The robot's head is a ball built from shells; this is the rear one of its middle layer. Measure from the ball's centre.

- A front shell of 117.85 mm outer radius meets it edge to edge on the upright plane through the centre, and is bonded there.
- A crown of 118 mm inner radius lies over its top and reaches down to 70 mm above the centre. It comes off for service: three 3.5 mm screws, 45° up, at straight back and 60° to either side. They pass through this shell into printed bosses, 12 mm in diameter, that are bonded inside it.
- A chin bowl of the same inner radius is bonded over its foot, up to 56 mm below the centre.
- Two ears sit on flats 112 mm out on each side. Each has a 59.4 mm spigot, half of it in the front shell.

The head weighs about 1 kg. Indoors; 150 a year.

Half a ball is an easy shape for vacuum forming: it opens at its widest plane, so it leaves the tool without undercut. I form it in ABS with a 3 mm wall, then rout, drill and paint it. One cheap tool is enough, and a 1 kg head loads it hardly at all.

The outer radius is 117.85 mm, level with the front shell and 0.15 mm under crown and chin, which is the chin's glue line and the crown's play. It runs from 84 mm below the centre to 92 above. That gives 28 mm of lap in the chin for bonding, and 22 mm under the crown, so the three 4 mm screw holes have wall all round them.

The sides are trimmed on planes 111.9 mm out, which makes the flats for the ears. A 60 mm hole, half in this shell, takes each spigot. The flat cuts the 3 mm wall down to 1.0 mm at the hole's edge, and a wall that forms at only 2 mm would leave nothing there, so the first shells must be measured at the ears before they are trimmed. The parting edge stands back 0.075 mm for its share of the glue.

The model, in CadQuery:

```python
"""Back band."""

import math
import cadquery as cq

WALL = 3
BOND = 0.15
SEAM = 0.1  # a trimmed edge stands back so far from its seam
PARTING = BOND / 2  # and so far where two halves are bonded
HEAD_R = 121
FACE_R = HEAD_R - WALL - BOND  # this shell and the front one lie under crown and chin
FACE_LOW, FACE_HIGH = -84, 92  # this and the next sizes from the head's centre
EAR_SEAT = 112
EAR_HOLE = 60  # under each ear
CROWN_SCREWS, CROWN_SCREW_RISE = (30, 90, 150), 45  # degrees round and up


def slab(x, y, z):
    """The room between planes, to which a shell is trimmed."""
    return (
        cq.Workplane("XY")
        .box(x[1] - x[0], y[1] - y[0], z[1] - z[0], centered=False)
        .translate((x[0], y[0], z[0]))
    )


def heading(turn, rise=0):
    """The direction so many degrees round from +x, and up."""
    turn, rise = math.radians(turn), math.radians(rise)
    return cq.Vector(math.cos(turn) * math.cos(rise), math.sin(turn) * math.cos(rise), math.sin(rise))


def pierce(piece, planes, d, depth=12):
    """Drills the piece, square to each plane."""
    for plane in planes:
        piece = piece.cut(cq.Workplane(plane).circle(d / 2).extrude(depth, both=True))
    return piece


def ball(radius):
    return cq.Workplane("XY").sphere(radius).rotate((0, 0, 0), (0, 0, 1), -90)


def band_half(y):
    ear_holes = cq.Workplane("YZ").circle(EAR_HOLE / 2).extrude(FACE_R, both=True)
    return (
        ball(FACE_R)
        .intersect(slab((SEAM - EAR_SEAT, EAR_SEAT - SEAM), y, (FACE_LOW, FACE_HIGH)))
        .cut(ball(FACE_R - WALL))
        .cut(ear_holes)
    )


CROWN_SEATS = [
    cq.Plane(origin=heading(turn, CROWN_SCREW_RISE) * HEAD_R, normal=heading(turn, CROWN_SCREW_RISE))
    for turn in CROWN_SCREWS
]

band = pierce(band_half((PARTING, 200)), CROWN_SEATS, 4)

result = band
```
